Two of these a year carry the sample tray of an underwater vehicle, one along each side.

- Datum: the rail's front end; distances run aft.
- The tray's side tube, 30 mm square and 1,560 mm long, lies against the rail's inner face from 0 and is welded on. It starts 15 mm above the rail's underside.
- Two cross beams, 80 mm wide, support the rail from below at 595 and 1,680. Each has an M10 thread on the rail's centreline.
- A hanger plate for the front bar lies on one side face, with M5 screws at 65 and 125, 20 mm above the underside.
- A rubber buffer with a 30 mm square plug closes the front end.
- Load in a hard lift: 1.13 kN, spread over the tray's length.
- Sea water to 2,500 m; it must flood and drain.
- The fixings to the beams must be reached from above.

The buffer's plug wants a 30 mm square opening, and the tray wants a straight weldable side. A length of 40 x 40 x 5 mm square tube in 6061-T6 gives both. It is sawn to 1,720 mm, which carries it fully across the rear beam, then milled and drilled.

Each M10 screw holds only the floor of the tube. Its head drops through an 18 mm hole in the roof and bears on the wall around an 11 mm hole below. Clamping through both walls would crush the tube.

Nine slots, 90 x 14 mm, open the roof and leave the screw positions solid. With the slots and the open rear end, no air or pressure is trapped. On the longest span, 1,085 mm, the load gives 107 N m. At a slot the section modulus is about 5,560 mm³, so the stress is 19 MPa, before counting the tray's own tube. The 595 mm ahead of the front beam can bend the rail harder: with no help from the front bar, the load gives 128 N m over that beam, where the two screw holes leave about 4,760 mm³. That makes 27 MPa, still far below the 100 MPa or so that 6061 holds beside a weld.

The M5 threads for the hanger go through both side walls, so left and right rails are the same piece. The sides have no lightening holes. The lower edge of the tray's tube is welded to the inner face 15 mm above the underside. Three 18 mm holes at mid-height would span 11 to 29 mm and break that weld, to save 21 g. Without them it runs on unbroken.

The model, in CadQuery:

```python
"""Tray rail. The origin is the middle of the tube's length and section; x runs aft, z up.
The y values below count from the front bar, which lies 95 mm aft of the rail's front end."""

import cadquery as cq

BEAM_W = 80
LOW_BEAMS = (500, 1585, 2205, 2825)
TRAY_FRONT = -95
RAIL = 40
RAIL_WALL = 5
RAIL_L = LOW_BEAMS[1] + BEAM_W / 2 - TRAY_FRONT
CLEAR = {3: 3.4, 4: 4.5, 5: 5.5, 6: 6.6, 8: 9, 10: 11, 12: 13.5, 16: 17.5}
SINK = {4: 8, 5: 9.5, 6: 11, 8: 14, 10: 18, 12: 20, 16: 26}


def box_tube(length, w, h, wall, r):
    """A hollow section along x, about the origin."""
    bore = cq.Workplane("XY").box(length, w - 2 * wall, h - 2 * wall)
    return cq.Workplane("XY").box(length, w, h).edges("|X").fillet(r).cut(bore)


def along(y):
    return y - TRAY_FRONT - RAIL_L / 2


slots = (
    cq.Workplane("XY")
    .pushPoints([(along(y), 0) for y in (40, 200, 360, 640, 800, 960, 1120, 1280, 1440)])
    .slot2D(90, 14)
    .extrude(RAIL)
)
beam_points = [(along(y), 0) for y in LOW_BEAMS[:2]]
sinks = cq.Workplane("XY").pushPoints(beam_points).circle(SINK[10] / 2).extrude(RAIL)
bolts = cq.Workplane("XY").pushPoints(beam_points).circle(CLEAR[10] / 2).extrude(-RAIL)
cross_holes = (
    cq.Workplane("XZ")
    .pushPoints([(along(y), 0) for y in (-30, 30)])
    .circle(5 / 2)
    .extrude(RAIL, both=True)
)

rail = (
    box_tube(RAIL_L, RAIL, RAIL, RAIL_WALL, 3)
    .cut(slots)
    .cut(sinks)
    .cut(bolts)
    .cut(cross_holes)
)

result = rail
```
